The body half of a drone's arm joint lets the arm swing 90° sideways and locks it again. The datum is the joint's face on the arm's axis, x outward. A 30 mm root tube ends at x = −12, with 4 mm rivets at x = −26. The upright 8 mm pivot pin is at x = 0, y = −26, in flanged bushes 10 mm across and 7.5 long, flange included. The moving half has a tongue 18 mm thick and 10 mm in radius round the pin, and a key 8 mm wide and 3 deep at y = 13 to 22. A latch pulls with up to 1,600 N at y = 27 on a catch plate 20 mm wide, with two M3 screws 14 mm apart at x = −29. A sprung 5.9 mm bolt, 22 mm long with a knob on a 4 mm neck 17 mm behind its nose, locks with the nose at x = −5 and slides 5.5 mm inward along x at y = −26 on a spring 16.5 mm long. Three 4 mm leads pass through; their plug, 14 mm across, sits on the moving half, reaches back to x = −10 and swings out with it. Thrust bends the joint with 42 N m; a landing puts 5 kN on each bush. 400 a year.

Pivot, joint face, tube bore and bolt bore must stand true to each other, and a bush may see 5 kN. I mill the half from 7075-T6.

- The fork is 34 mm high with an 18.2 mm gap, 0.2 mm more than the tongue. Each cheek is 7.9 mm thick and holds the full 6.5 mm of bush behind its flange.
- The tube's socket is 34 mm deep and bored to 30.1 mm to leave room for glue. Rivets need no nut inside: 19 mm stays clear between their ends, and the socket's floor has a 22 mm way for the leads and their plug, whose corner swings out 8.5 mm from the axis.
- The catch plate bears on a shoulder 1.5 mm high. The latch's 1,600 N over 1.5 × 20 mm is 53 MPa, so the screws aren't sheared.
- An 8.1 mm groove in the face takes the key, which keeps shear and twist off the latch.
- A rib along the side holds the 6 mm bolt bore. The slot over it is 9.5 mm long, and its ends stop the knob's 4 mm neck after 5.5 mm.

CAD program (CadQuery, mm):

```python
"""Inner hinge."""

import math
import cadquery as cq

BOLT_FIT = {3: 3.1, 4: 4.1}  # for bolts and rivets in tubes
LEAD_IN = 0.5
TUBE_D = 30
TUBE_R = TUBE_D / 2
HINGE_L = 46
HINGE_FLANGE = 13
HINGE_FLOOR = 12
HINGE_RIVET = 26
SLEEVE_R, SLEEVE_FLAT, PAD_Y, PAD_HALF, FLANGE_Y, FLANGE_CORNER = 18, 17, 20.5, 10, 22, 7  # the flange stands above the pad, as a shoulder for the latch
INNER, OUTER = -1, 1  # the fork and the tongue
HINGE_BORE, KNUCKLE_R, KNUCKLE_STOP = 22, 8, {INNER: 8.5, OUTER: 10.5}
PIN_Y, KNUCKLE_BLEND = -26, 5.5
FORK, RELIEF_Y, RELIEF_R = 9.1, -13, 3  # half height of the fork's gap
KEY_HALF = 4
KEY_H = 3
MOUTH = 1
PIVOT_BUSH_D = 10
BOLT_D = 6
BOLT_NOSE = 5
BOLT_TRAVEL = 5.5
BOLT_RIB = 10
BOLT_BLEND = 8.5
BOLT_FLOOR = 43.5
BOLT_KNOB = 17
BOLT_SLOT = 4.2
KNOB_NECK = 4
CATCH_HOOK = 4
CATCH_SCREW = 12
CATCH_PITCH = 14
CATCH_X = -HINGE_FLANGE - CATCH_HOOK


def belt(plane, *circles):
    """The outline of a belt drawn anticlockwise round circles (x, y, radius)."""
    pairs = list(zip(circles, circles[1:] + circles[:1]))
    normals = [math.atan2(b[1] - a[1], b[0] - a[0]) - math.acos((a[2] - b[2]) / math.dist(a[:2], b[:2])) for a, b in pairs]

    def on(circle, angle):
        return circle[0] + circle[2] * math.cos(angle), circle[1] + circle[2] * math.sin(angle)

    outline = cq.Workplane(plane).moveTo(*on(circles[0], normals[0]))
    for (a, b), this, following in zip(pairs, normals, normals[1:] + normals[:1]):
        outline = outline.lineTo(*on(b, this))
        outline = outline.threePointArc(on(b, this + (following - this) % math.tau / 2), on(b, following))
    return outline.close()


HINGE_SEAT = TUBE_R + 0.05  # leaves room for the glue


def hinge_sleeve():
    """The hinge half's sleeve with the pad for the latch and a rib for the bolt."""
    flats = cq.Workplane("YZ").rect(4 * SLEEVE_R, 2 * SLEEVE_FLAT).extrude(-HINGE_L)
    rib = cq.Workplane("YZ").center(PIN_Y / 2, 0).slot2D(-PIN_Y + BOLT_RIB, BOLT_RIB).extrude(-HINGE_L)
    root = cq.selectors.BoxSelector((-HINGE_L, PIN_Y + 1, -SLEEVE_FLAT), (0, -TUBE_R, SLEEVE_FLAT))
    return (
        belt("YZ", (0, 0, SLEEVE_R), (PAD_Y - 2, 2 - PAD_HALF, 2), (PAD_Y - 2, PAD_HALF - 2, 2))
        .extrude(-HINGE_L)
        .intersect(flats)
        .union(rib)
        .edges("|X")
        .edges(root)
        .fillet(BOLT_BLEND)
    )


def hinge_flange():
    low = PIN_Y - KNUCKLE_STOP[INNER]
    return (
        cq.Workplane("YZ")
        .center((FLANGE_Y + low) / 2, 0)
        .rect(FLANGE_Y - low, 2 * SLEEVE_FLAT)
        .extrude(HINGE_FLANGE, both=True)
        .edges("|X and >Y")
        .fillet(FLANGE_CORNER)
    )


def hinge_plan():
    """A hinge half from above: the knuckle, and the flank that stops the fold."""
    stop = KNUCKLE_STOP[INNER]
    heel = stop - 3
    knuckle = belt("XY", (0, PIN_Y, KNUCKLE_R), (-heel, PIN_Y - stop + heel, heel)).extrude(SLEEVE_FLAT, both=True)
    return (
        cq.Workplane("XY")
        .polyline([
            (0, FLANGE_Y),
            (-HINGE_L, FLANGE_Y),
            (-HINGE_L, PIN_Y - stop),
            (-heel, PIN_Y - stop),
            (-heel, PIN_Y),
            (0, PIN_Y),
        ])
        .close()
        .extrude(SLEEVE_FLAT, both=True)
        .union(knuckle)
        .edges("|Z")
        .edges(cq.selectors.NearestToPointSelector((0, PIN_Y + KNUCKLE_R, 0)))
        .fillet(KNUCKLE_BLEND)
    )


def hinge_relief():
    """The room for the other half's knuckles."""
    wide = 3 * KNUCKLE_STOP[OUTER]
    return (
        cq.Workplane("YZ", origin=(-KNUCKLE_STOP[OUTER], 0, 0))
        .center(RELIEF_Y - wide / 2, 0)
        .rect(wide, 2 * FORK)
        .extrude(2 * HINGE_FLANGE)
        .edges("|X")
        .fillet(RELIEF_R)
    )


def hinge_half(screws):
    bore, pivot = HINGE_BORE / 2, PIVOT_BUSH_D / 2
    half = hinge_sleeve().union(hinge_flange()).intersect(hinge_plan()).cut(hinge_relief())

    # squares the knuckle's root
    half = half.cut(
        cq.Workplane("XY").box(KNUCKLE_R, KNUCKLE_R, 2 * SLEEVE_FLAT).translate((KNUCKLE_R / 2, PIN_Y + 1.5 * KNUCKLE_R, 0))
    )

    # the bevels that lead the tongue into the fork
    half = half.cut(
        cq.Workplane("XZ", origin=(0, PIN_Y, 0))
        .pushPoints([(KNUCKLE_R, -FORK), (KNUCKLE_R, FORK)])
        .polygon(4, 2 * MOUTH)
        .extrude(KNUCKLE_R, both=True)
    )

    # the tube's seat and the bore
    half = half.cut(
        cq.Workplane("XY")
        .polyline([
            (-HINGE_L, 0),
            (-HINGE_L, HINGE_SEAT + LEAD_IN),
            (-HINGE_L + LEAD_IN, HINGE_SEAT),
            (-HINGE_FLOOR, HINGE_SEAT),
            (-HINGE_FLOOR, bore),
            (-MOUTH, bore),
            (0, bore + MOUTH),
            (0, 0),
        ])
        .close()
        .revolve(360, (0, 0, 0), (1, 0, 0))
    )

    # the pivot, countersunk at both ends
    half = half.cut(
        cq.Workplane("XZ", origin=(0, PIN_Y, 0))
        .polyline([
            (0, -SLEEVE_FLAT),
            (pivot + LEAD_IN, -SLEEVE_FLAT),
            (pivot, -SLEEVE_FLAT + LEAD_IN),
            (pivot, SLEEVE_FLAT - LEAD_IN),
            (pivot + LEAD_IN, SLEEVE_FLAT),
            (0, SLEEVE_FLAT),
        ])
        .close()
        .revolve(360, (0, 0, 0), (0, 1, 0))
    )

    half = half.cut(
        cq.Workplane("XY").center(-HINGE_RIVET, 0).circle(BOLT_FIT[4] / 2).extrude(2 * SLEEVE_FLAT, both=True)
    )
    return half.cut(
        cq.Workplane("XZ", origin=(0, PAD_Y, 0)).pushPoints(screws).circle(1.5).extrude(PAD_Y / 2)  # M3
    )


CATCH_HOLES = [(CATCH_X - CATCH_SCREW, z) for z in (-CATCH_PITCH / 2, CATCH_PITCH / 2)]
KNOB_X = -BOLT_NOSE - BOLT_KNOB


def knob_slot():
    """Its ends stop the bolt both ways."""
    return (
        cq.Workplane("XZ", origin=(0, PIN_Y, 0))
        .center(KNOB_X - BOLT_TRAVEL / 2, 0)
        .slot2D(BOLT_TRAVEL + KNOB_NECK, BOLT_SLOT)
        .extrude(BOLT_RIB)
    )


# the groove for the key
groove = cq.Workplane("XY").box(2 * KEY_H + 0.6, PAD_Y + 2, 2 * KEY_HALF + 0.1).translate((0, PAD_Y, 0))
bolt_hole = cq.Workplane("YZ").center(PIN_Y, 0).circle(BOLT_D / 2).extrude(-BOLT_FLOOR)

hinge = hinge_half(CATCH_HOLES).cut(groove).cut(bolt_hole).cut(knob_slot())

result = hinge
```
